To know its steering angle, each wheel unit carries an encoder driven from the big steering ring. Design the small gear between them.

- Ring: steel, 108 external teeth, module 6, 20° pressure angle, brushed with grease.
- Encoder shaft: parallel to the ring's axis and 390 mm from it, 12 mm in diameter, with a flat 5 mm from its centre. It rises 40 mm above a shoulder. Three M6 socket screws hold the encoder from below; with them out, it draws down together with its shaft.
- Above that shoulder, the ring's teeth run from 2 to 62 mm, and a fixed plate begins at 64.

The gear turns at about 9 rpm and carries only the encoder's friction. It must not slip on the shaft, and its own play should cost less than 0.1° of steering angle. Grinding dust gets into the grease. We need 96 a year, and fitters must be able to remove one with a hex key.

Centre distance and module settle the count: 2 × 390 / 6 - 108 = 22 teeth, 132 mm pitch diameter.

There is no load to speak of, but the gear is steel C45, for the sake of its clamp on the shaft. It runs on the grease that is brushed on the ring. Grinding dust in that grease can wear both gear and ring, though only slowly at so light a load. The blank is turned from bar, the bore reamed and the teeth hobbed. The gear weighs 2.3 kg; the shaft's shoulder carries these 23 N, which is little for the bearings of a 12 mm shaft.

The teeth are 20 mm wide. Below them is a boss of 44 mm diameter and 20 mm length, which does two things. It lifts the teeth to between 20 and 40 mm, well inside the ring's face, and it gives an M6 set screw 16 mm of thread in steel. The screw presses on the shaft's flat, so the gear can't spin on the shaft.

Acetal would be lighter and need less grease, but it would work loose and miss the 0.1°. It creeps under the screw's pressure and grows more than the steel shaft when warm, so the clamp fades. A gap of 0.01 mm under the screw's 4 mm tip lets the gear rock by 2 × 0.01 / 2 = 0.01 rad, or 0.57°, which is 0.12° of steering. A steel thread keeps the screw tight on the flat, and steel grows with the shaft.

The teeth are cut 0.25 mm thin for free running. At the ring's 324 mm pitch radius that is 0.04°. With the gear clamped it is all the play that the gear adds, and less than the 0.1° allowed.

The plate leaves 24 mm above the gear, too little to lift it off the 40 mm shaft. To remove it, a fitter loosens the set screw, takes out the encoder's three screws and draws the encoder down; the gear then comes out sideways. All four screws take a hex key.

The part in build123d (millimetres):

```python
"""Encoder pinion, steel C45."""

from math import acos, atan2, cos, hypot, pi, radians, sin, tan
from build123d import *

BACKLASH = 0.25
STEER_MODULE = 6
ENCODER_TEETH = 22
ENCODER_SHAFT = 12
ENCODER_FACE, ENCODER_BOSS, ENCODER_BOSS_D = 20, 20, 44
ON_BASE = (Align.CENTER, Align.CENTER, Align.MIN)


def facing(at, normal, x_dir=None):
    return Plane(origin=at, x_dir=x_dir, z_dir=normal).location


def gear(module, count, z=0):
    """Involute teeth of 20 degrees as a hob leaves them, the first on +x."""
    angle, pitch, corner = radians(20), module * count / 2, 0.2 * module
    base, root, tip, depth = pitch * cos(angle), pitch - 1.25 * module, pitch + module, 1.25 * module - corner
    land = (pi * module / 2 + BACKLASH) / 2 - depth * tan(angle) - corner / cos(angle)

    def flank(r):
        roll = acos(min(base / r, 1))
        return r, (pi * module / 2 - BACKLASH) / (2 * pitch) + tan(angle) - angle - tan(roll) + roll

    def root_fillet(normal):
        along, out = depth / tan(normal), pitch - depth - corner * sin(normal)
        return hypot(out, along + corner * cos(normal)), pi / count - atan2(along + corner * cos(normal), out) + (along - land) / pitch

    def at(r, turn):
        return r * cos(turn), r * sin(turn)

    start = root_fillet(angle)[0]
    foot = [root_fillet(radians(normal)) for normal in (90, 65, 45, 32, 25)] + [flank(start)]
    face = [flank(start + (tip - start) * share) for share in (0, 0.1, 0.3, 0.6, 1)]
    with BuildLine() as tooth:
        for side in (-1, 1):
            for curve in (foot, face):
                Spline(*[at(r, side * turn) for r, turn in curve])
        RadiusArc(at(tip, -face[-1][1]), at(*face[-1]), -tip)
        RadiusArc(at(*foot[0]), at(root, 2 * pi / count - foot[0][1]), -root)
    with BuildSketch(Plane.XY.offset(z)) as outline:
        add(Face(Wire([edge.rotate(Axis.Z, 360 * k / count) for k in range(count) for edge in tooth.edges()])), clean=False)
    return outline.sketch


with BuildPart() as wheel:
    extrude(gear(STEER_MODULE, ENCODER_TEETH, ENCODER_BOSS), ENCODER_FACE, dir=(0, 0, 1))
    Cylinder(ENCODER_BOSS_D / 2, ENCODER_BOSS, align=ON_BASE)
    Hole(ENCODER_SHAFT / 2)
    with Locations(facing((ENCODER_BOSS_D / 2, 0, ENCODER_BOSS / 2), (1, 0, 0))):
        Hole(6 / 2, ENCODER_BOSS_D / 2)

result = wheel.part
```
